The outlet valve of a bottle-top pump pushes sideways into the pump block on two spigots. We need a piece that keeps it there and that a user can remove from above, for cleaning.

Heights are from the upper spigot's horizontal axis; distances outward are from the pump's vertical axis.

- Valve: the 12 mm spigot drops to a 9 mm neck at 28.45 mm out. The shoulder faces outward.
- Housing: two upright rails, one each side, 20 mm apart. Their lips leave a 16 mm gap, and the lips' inner faces are 30.5 mm out at height -6 mm, leaning 0.6° outward with height. The rails end at +11 mm.
- The spout's cover, lifted off first, has its roof at +15 mm.

Liquid at 0.5 bar acts on both ports, 11.5 and 6.5 mm across, and pushes the valve outward. The piece is steamed in place at 121 °C. Yearly need: 8,000.

The push to hold is (104 + 33) mm² × 0.05 N/mm² = 6.9 N. A flat fork does it: it drops over the neck, stands against the spigot's shoulder and leans on the lips of both rails.

It is moulded in PP, which bears the steam. The plate is 2 mm thick because shoulder and lips leave 2.05 mm at its foot. At 19.4 mm wide it slides between the rails and overlaps each lip by about 1.7 mm.

The slot is 9 mm wide with a round end that sits on the neck. The legs reach 6 mm below the axis, level with the shoulder's lower edge, so they back it on both sides.

The top stands at 13 mm, 2 mm proud of the rails, and has an 8 × 2.5 mm slot for prising it up. The cover's roof is only 2 mm higher, so the clip cannot climb off in use.

Above the neck, 6 mm of plate is left beside that slot. Taken as a 16 mm beam: 6.9 × 16/4 = 28 N mm, over 6 × 2²/6 = 4 mm³, is 7 N/mm².

CAD program (build123d, mm):

```python
"""Valve clip. A fork, lying flat, with its origin on the spigot's axis."""

from build123d import *

CUT = Mode.SUBTRACT
OUTLET_Z = 254
RAIL_TOP = 265
CLIP_NECK_D = 9
CLIP_T = 2
CLIP_W = 19.4
CLIP_DOWN = 6

top = RAIL_TOP + 2 - OUTLET_Z
with BuildPart() as clip:
    with BuildSketch():
        with Locations((0, (top - CLIP_DOWN) / 2)):
            RectangleRounded(CLIP_W, top + CLIP_DOWN, 1.5)
        Circle(CLIP_NECK_D / 2, mode=CUT)
        Rectangle(CLIP_NECK_D, CLIP_DOWN, align=(Align.CENTER, Align.MAX), mode=CUT)
        with Locations((0, top - 3.5)):
            SlotOverall(8, 2.5, mode=CUT)  # for prising it up
    extrude(amount=CLIP_T)

result = clip.part
```
